Two of these hold the pivot of a weight-lifting arm out in front of a post whose sides are 75 mm apart, one welded flat on each side; at 2,000 machines a year that makes 4,000. Each carries a 12 x 32 x 10 mm ball bearing whose outer face is 42.7 mm from the machine's centre plane, kept in by a DIN 472 ring of 32 x 1.2, and the nearest point of the post is 59 mm from the pivot axis, measured along the ear. The load is up to 2.9 kN on one ear, when a single leg does all the pushing, and changes direction as the arm swings, and both bearings must end up on one line after welding.

The bearing wants a deep eye and the weld wants a thin, flat tongue, so I drop forge the ear in mild steel, with 5° draft and the dies parting in the middle of the tongue.

The eye is 48 mm across and 13.5 mm thick. The tongue is 5 mm thick and ends 92 mm from the axis. At its root, 2.9 kN x 58 mm over 1,920 mm³ is about 88 MPa.

The bearing seat is 31.98 mm for a press fit and goes right through, so the bearing can be pressed to a gauge and take up scatter in the ears' spacing. The ring groove starts 0.6 mm outside the bearing for the same reason, with 2.4 mm of steel beyond it.

Land, seat and groove are milled in one set-up, which keeps the bore square to the face that lies on the post. Both ears are then welded on one mandrel.

The part in OpenSCAD (millimetres):

```openscad
// Ear.

$fn = 96;

TUBE_W = 75;
PLATE_R = 5;
EAR_H = 48;
EAR_L = 92;
EAR_RAMP = [42, 58];
EAR_DRAFT = 5;
EAR_IN = 33.5;
EAR_OUT = 47;
TONGUE_T = 5;
EAR_STOCK = 1;
BEARING_W = 10;
HOUSING_D = 31.98;  // N7: the bearings are pressed in against a gauge as long as the hub
GROOVE_D = 33.7;
GROOVE_W = 1.3;
SHAFT_L = 85;
DRAW_UP = 0.4;  // the shaft is so much shorter than hub and inner rings, so that its end screws clamp them
CLIP_ROOM = 0.6;  // between bearing and retaining ring, for the scatter of the fork's width
BEARING_OUT = (SHAFT_L + DRAW_UP) / 2;
GROOVE_AT = BEARING_OUT + CLIP_ROOM;
eps = 0.01;

// a round corner of the forging, with draft to both sides of the parting plane
module drafted_corner(r) {
    for (side = [0, 1])
        mirror([0, 0, side])
            cylinder(h = BEARING_W, r1 = r, r2 = r - BEARING_W * tan(EAR_DRAFT));
}

// z counts from the middle of the machine; the dies part in the middle of the tongue.
module ear_forging() {
    tongue = TUBE_W / 2;
    ramp_from = EAR_RAMP[0];
    ramp_to = EAR_RAMP[1];
    eye = EAR_IN - EAR_STOCK;
    land = tongue - EAR_STOCK;

    intersection() {
        translate([0, 0, tongue + TONGUE_T / 2])
            hull() {
                drafted_corner(EAR_H / 2);
                for (y = [-1, 1])
                    translate([EAR_L - PLATE_R, y * (EAR_H / 2 - PLATE_R), 0])
                        drafted_corner(PLATE_R);
            }
        rotate([90, 0, 0])
            linear_extrude(height = 2 * EAR_H, center = true)
                polygon([
                    [-EAR_H, eye], [ramp_from, eye], [ramp_to, land], [EAR_L + 1, land],
                    [EAR_L + 1, tongue + TONGUE_T], [ramp_to, tongue + TONGUE_T],
                    [ramp_from, EAR_OUT], [-EAR_H, EAR_OUT]
                ]);
    }
}

module above_eye() {
    translate([-3 * EAR_L / 2, -EAR_H, EAR_IN])
        cube([3 * EAR_L, 2 * EAR_H, EAR_OUT]);
}

// the milled land that lies on the post
module land() {
    translate([EAR_RAMP[1], -EAR_H, TUBE_W / 2 - TONGUE_T])
        cube([EAR_L, 2 * EAR_H, TONGUE_T]);
}

module housing() {
    translate([0, 0, EAR_IN - eps])
        cylinder(h = EAR_OUT - EAR_IN + 2 * eps, d = HOUSING_D);
}

module groove() {
    translate([0, 0, GROOVE_AT])
        cylinder(h = GROOVE_W, d = GROOVE_D);
}

difference() {
    intersection() {
        ear_forging();
        above_eye();
    }
    land();
    housing();
    groove();
}
```
